Two small servomotors in a robot's arm each drive a tube through a toothed belt. Both should use the same pulley.

- Motor shaft: 24 mm thick, 55 mm long from the flange, with a 5 mm key that stands 2 mm proud.
- The teeth begin 13 mm from the flange on one motor and 37 mm on the other.
- Belts: H8M profile, 8 mm pitch, 12 mm wide.
- One driven pulley has 32 teeth and must turn at three quarters of the motor's speed. The other has 24 and turns at the same speed. Both have a rim on the side away from the motor.
- Torque 5 N m, 12.7 N m at peak, in both directions; up to 3,410 rpm.
- With the pulley on, the motor goes in through a 95 mm hole.

Each robot takes two, so 1,000 a year.

Both ratios call for 24 teeth, which gives a tip diameter of 59.7 mm. At peak the belt pulls with 12.7 / 0.0306 = 415 N. The teeth are 14 mm wide for the 12 mm belt. Since the driven pulleys guard the far side, one 2 mm rim on the motor's side is enough. At 64 mm it passes the 95 mm hole easily.

I choose C45 steel for wear, and because the hub must grip a steel shaft through heat and reversals. The blank is turned, the tooth gaps milled and the keyway broached. The bore is 0.02 mm under the shaft, so the pulley goes on warm and has no play when the torque reverses.

An M4 set screw stops it from creeping along the shaft. There is no hub beside the teeth to hold it, so its thread starts in the bottom of a tooth gap, a quarter turn from the key. A 12 mm screw then ends below the gap, clear of the belt.

The part in CadQuery (millimetres):

```python
"""Motor pulley. z = 0 is where the teeth begin, 13 or 37 mm from the motor's flange; +Z points away from the motor."""

import math
import cadquery as cq

HUB_FIT = 0.02
SHAFT_D = 24
KEY_W = 5
KEY_HUB = 2.3
BELT_PITCH = 8
BELT_CORD = 0.686
PULLEY_TEETH = 24
PULLEY_W = 14
PULLEY_RIM = 2
GAP_DEPTH, GAP_R, GAP_FLANK, TIP_R = 3.5, 2.65, 10, 1
EDGE = 0.3
TAP_D, TAP_DEPTH = 4, 16


def polar(r, angle):
    return r * math.cos(math.radians(angle)), r * math.sin(math.radians(angle))


def tip_d(teeth):
    return round(teeth * BELT_PITCH / math.pi - 2 * BELT_CORD, 2)


def tooth_gap(teeth):
    """One side of a gap that opens to +X: where its round bottom and its flank end, the middle of its tip radius and where that ends."""
    tip, along, across = tip_d(teeth) / 2, cq.Vector(*polar(1, GAP_FLANK)), cq.Vector(*polar(1, GAP_FLANK + 90))
    centre = cq.Vector(tip - GAP_DEPTH + GAP_R, 0)
    start = centre + across * (GAP_R + TIP_R)
    corner = start + along * (math.sqrt((tip - TIP_R) ** 2 - start.dot(across) ** 2) - start.dot(along))
    outward = corner.normalized()
    points = (
        centre + across * GAP_R,
        corner - across * TIP_R,
        corner + (outward - across).normalized() * TIP_R,
        outward * tip,
    )
    return [(p.x, p.y) for p in points]


def cut_teeth(body, teeth):
    """Cuts the gaps of a pulley into the body."""
    root, flank, middle, crest = tooth_gap(teeth)
    outer = (crest[0] * 1.05, crest[1] * 1.05)
    gap = (
        cq.Workplane("XY")
        .moveTo(root[0], -root[1])
        .threePointArc((tip_d(teeth) / 2 - GAP_DEPTH, 0), root)
        .lineTo(*flank)
        .threePointArc(middle, crest)
        .lineTo(*outer)
        .lineTo(outer[0], -outer[1])
        .lineTo(crest[0], -crest[1])
        .threePointArc((middle[0], -middle[1]), (flank[0], -flank[1]))
        .close()
        .extrude(PULLEY_W)
    )
    for k in range(teeth):
        body = body.cut(gap.rotate((0, 0, 0), (0, 0, 1), 360 * k / teeth))
    return body


# Rim and toothed body, with the standing corners chamfered
tip_r = tip_d(PULLEY_TEETH) / 2
rim_r = round(tip_d(PULLEY_TEETH)) / 2 + 2
bore_r = (SHAFT_D - HUB_FIT) / 2
blank = (
    cq.Workplane("XZ")
    .polyline([
        (rim_r - EDGE, -PULLEY_RIM),
        (rim_r, -PULLEY_RIM + EDGE),
        (rim_r, -EDGE),
        (rim_r - EDGE, 0),
        (tip_r, 0),
        (tip_r, PULLEY_W - EDGE),
        (tip_r - EDGE, PULLEY_W),
        (bore_r + EDGE, PULLEY_W),
        (bore_r, PULLEY_W - EDGE),
        (bore_r, -PULLEY_RIM + EDGE),
        (bore_r + EDGE, -PULLEY_RIM),
    ])
    .close()
    .revolve(360, (0, 0, 0), (0, 1, 0))
)

# Tapped hole from the bottom of a gap into the bore
tapped = cq.Workplane("XZ", origin=(0, 28, PULLEY_W / 2)).circle(TAP_D / 2).extrude(TAP_DEPTH + 0.5)

hub_keyway = cq.Workplane("XY", origin=(0, 0, -PULLEY_RIM)).box(
    SHAFT_D / 2 + KEY_HUB, KEY_W, PULLEY_W + PULLEY_RIM, centered=(False, True, False)
)

result = cut_teeth(blank.cut(tapped), PULLEY_TEETH).cut(hub_keyway)
```
